One person carries a full wafer box by two handles; this is the right one. It takes 80 N upward from a gloved hand, whose four fingers need 80 × 18 mm of room.

Positions are from the wafer axis: x to the right, y toward the door, z up from the load port's datum plane, which lies 1.5 under the box's lowest faces.
- The box's side wall lies at x 158 to 159.
- Two T rails on it at z 100.5 and 236.5, y −38 to 27: neck 2.6, head 6.6 wide and 2.5 deep, outer face x 168. They widen by 0.6° a side toward the door.
- Two ribs at z 108 and 225 end at y 27 and stop forward travel.
- A fixed catch: z 88 to 108, outer face x 186.2, front face y 92.
- Storage bays allow x 220 at most.

It must come off by hand for washing, without tools. −20 to 60 °C. 30,000 a year of this hand.

The handle slides forward onto the rails. Its grooves have 0.2 play a side and follow the rails' taper, so they run loose until the handle is home. PC is tough enough for a carrying part and for a snap, and injection moulding gives both in one piece.

The body is 184 tall and reaches x 197.5. Behind the grip a tunnel 21 deep and 92 long takes gloved fingers. Solid ends would sink and warp, so they are hollow toward the box. Five 2 mm ribs and the end walls hook the rails' heads. Flutes core the grip from outside to 3 mm walls.

A tab 3 thick runs forward to y 110. Its barb hooks 1.5 deep over the catch's front face and stops the handle from sliding back. Ribs stiffen the tab only as far as y 55; beyond that it bends. A fingertip should lift it with about 13 N, which is still to be tested.

The part in build123d (millimetres):

```python
"""Right handle."""

from functools import cache
from math import radians, tan
from build123d import *

DRAFT = 0.6
LEAN = tan(radians(DRAFT))
PLAY, FIT = 0.25, 0.2  # a side: of catches, and of what runs or slides
SUB, KEEP = Mode.SUBTRACT, Mode.INTERSECT
MID = 166.5
FACE_Y = 166
BACK_Y = -168
SIDE = [(121, BACK_Y, 14), (128.5, -96, 6), (158, -40, 8), (160, 101, 6), (167.5, 116, 8), (168.2, FACE_Y)]
GRIP_RAIL_Z, GRIP_RAIL_Y, GRIP_RAIL_X = (100.5, 236.5), (-38, 27), 168
HANDLE_X, HANDLE_OUT, HANDLE_Y, HANDLE_Z, HANDLE_R, HANDLE_WALL = 159.5, 197.5, (-39, 27), (62, 246), 8, 3
FINGER_Z, GRIP_Y, GRIP_X, DECK_X, FLUTE_Y, FLUTE_PITCH = (122, 215), -7, 184, 170, 21.5, 10.5
TAB_X, TAB_T, TAB_END, TAB_TOP = 186.5, 3, 110, 104
CATCH_Y, TAB_BARB, TAB_RIBS, TAB_RIB_END = 92, 1.5, (69, 102.5), 55


def outline(points, plane=Plane.XY):
    """A face through (u, v) or (u, v, corner radius)."""
    with BuildSketch(plane) as s:
        Polygon(*[p[:2] for p in points], align=None)
        for p in points:
            if len(p) > 2:
                fillet(s.vertices().sort_by_distance((*p[:2], 0))[0], p[2])
    return s.sketch


def block(plane, u, v, depth, draft=DRAFT, mode=Mode.ADD, r=0):
    """A drafted block that stands on the plane, between u[0], u[1] and v[0], v[1]."""
    corners = [(u[0], v[0]), (u[1], v[0]), (u[1], v[1]), (u[0], v[1])]
    return extrude(outline([(*c, r) if r else c for c in corners], plane), depth, taper=draft, mode=mode)


def about(middle, width):
    return middle - width / 2, middle + width / 2


def across(y):
    """The plane at y on which u is x and v is z."""
    return Plane.XZ.offset(-y)


def side_x(y):
    (x0, y0, *_), (x1, y1, *_) = next(pair for pair in zip(SIDE, SIDE[1:]) if y <= pair[1][1])
    return x0 + (x1 - x0) * (y - y0) / (y1 - y0)


def grip_rail(grow=0, past=0):
    """The T rail that a handle slides on; it widens toward the door."""
    sections = []
    for y in (GRIP_RAIL_Y[0] - past, GRIP_RAIL_Y[1] + past + 1):
        g = grow + (y - GRIP_RAIL_Y[0]) * LEAN
        root, neck, top = side_x(0) - 2.5, GRIP_RAIL_X - 2.5 - g, GRIP_RAIL_X + g
        half = [(root, 1.3 + g), (neck, 1.3 + g), (neck, 3.3 + g), (top, 3.3 + g)]
        sections.append(outline(half + [(x, -z) for x, z in reversed(half)], across(y)))
    with BuildPart() as p:
        loft(sections)
    return p.part


def handle_body(inset=0):
    """The handle's outer form, or with inset the room inside it."""
    x0, x1, (y0, y1), (z0, z1) = HANDLE_X - inset, HANDLE_OUT - inset, HANDLE_Y, HANDLE_Z
    front = (y1 - 2.4, y1 - 2.8) if inset else (y1, y1 + 0.035 * (x1 - x0))
    r = HANDLE_R - inset
    plan = [(x0, y0 + inset), (x1 - 13, y0 + inset + 1, r + 1), (x1, -4, 60), (x1, front[1], r + 0.5), (x0, front[0])]
    with BuildPart() as p:
        extrude(outline(plan), 2 * MID)
        ends = [(x0 - 1, z0 + inset), (x1 + 1, z0 + inset + 1.3), (x1 + 1, z1 - inset - 1.3), (x0 - 1, z1 - inset)]
        extrude(outline(ends, Plane.XZ), 100, both=True, mode=KEEP)
        lids = [f for f in p.faces() if abs(f.normal_at().Z) > 0.9]
        fillet([e for f in lids for e in f.edges() if e.center().X > x0 + 0.01], r)
    return p.part


def finger_tunnel(length):
    with BuildPart() as p:
        block(across(GRIP_Y - 1), (HANDLE_X + 3.3, GRIP_X), (FINGER_Z[0] + 0.5, FINGER_Z[1] - 0.5), -length, -DRAFT, r=1.5)
    return p.part


def finger_pocket():
    with BuildPart() as p:
        block(Plane.YZ.offset(HANDLE_X + 3.3), (-60, GRIP_Y - 0.5), FINGER_Z, 60, -1)
    return p.part


def handle_hollows():
    """Both ends of a handle are hollow toward the shell, with a rib behind each land of the flutes to hook the T rail."""
    inside = Plane.YZ.offset(HANDLE_X - 1)
    with BuildPart() as p:
        block(inside, (-50, 50), (FINGER_Z[1] + 2.6, 2 * MID), 40, 1)
        block(inside, (-50, 50), (0, FINGER_Z[0] - HANDLE_WALL), DECK_X - HANDLE_X + 1, 1)
        for z in ((0, TAB_RIBS[1] - 1), (TAB_RIBS[1] + 1, FINGER_Z[0] - HANDLE_WALL - 0.1)):  # the web between them backs the tab
            block(inside, (GRIP_Y + 3.7, 50), z, GRIP_X - HANDLE_X + 1, 1)
        for k in range(5):
            block(inside, about(FLUTE_Y - FLUTE_PITCH * (k + 0.5), 2), (0, 2 * MID), 41, -DRAFT, SUB)
        add(handle_body(HANDLE_WALL), mode=KEEP)
    return p.part


@cache
def make_right_handle():
    z0 = HANDLE_Z[0]
    with BuildPart() as p:
        add(handle_body())
        add([finger_pocket(), finger_tunnel(50), handle_hollows()], mode=SUB)
        # flutes in the lower end and in the grip
        lower, grip = (z0 + 4.5, FINGER_Z[0] - 2.8), (FINGER_Z[0] - 0.3, FINGER_Z[1] + 0.3)
        for x, flutes, (low, high) in ((DECK_X, range(3, 6), lower), (GRIP_X, range(3), lower), (GRIP_X, range(3), grip)):
            with BuildSketch(Plane.YZ.offset(x + HANDLE_WALL)):
                with Locations([(FLUTE_Y - FLUTE_PITCH * k, (low + high) / 2) for k in flutes]):
                    RectangleRounded(FLUTE_PITCH - 2.8, high - low, 1.5)
            extrude(amount=30, taper=-DRAFT, mode=SUB)
        with Locations([(0, 0, z) for z in GRIP_RAIL_Z]):
            add(grip_rail(FIT, 3), mode=SUB)
        # release tab, which a fingertip lifts with about 13 N
        tab = [(HANDLE_Y[1] - 0.5, z0 + 2), (TAB_END, z0, 3), (TAB_END, TAB_TOP, 7), (HANDLE_Y[1] - 0.5, TAB_TOP)]
        extrude(outline(tab, Plane.YZ.offset(TAB_X)), TAB_T)
        x, y = TAB_X - PLAY - TAB_BARB, CATCH_Y
        barb = [(TAB_X + 1, y), (x, y), (x, y + 1), (TAB_X + 1, y + 9)]
        extrude(outline(barb, Plane.XY.offset(TAB_TOP - 15)), 12)
        with BuildPart():
            for z in TAB_RIBS:
                block(Plane.YZ.offset(TAB_X + 1), (HANDLE_Y[1] - 1.4, TAB_RIB_END), about(z, 2.6), -15)
            split(bisect_by=Plane((TAB_X - 14, HANDLE_Y[1] + 2, 0), z_dir=(1, -0.5, 0)))
    return p.part


result = make_right_handle()
```
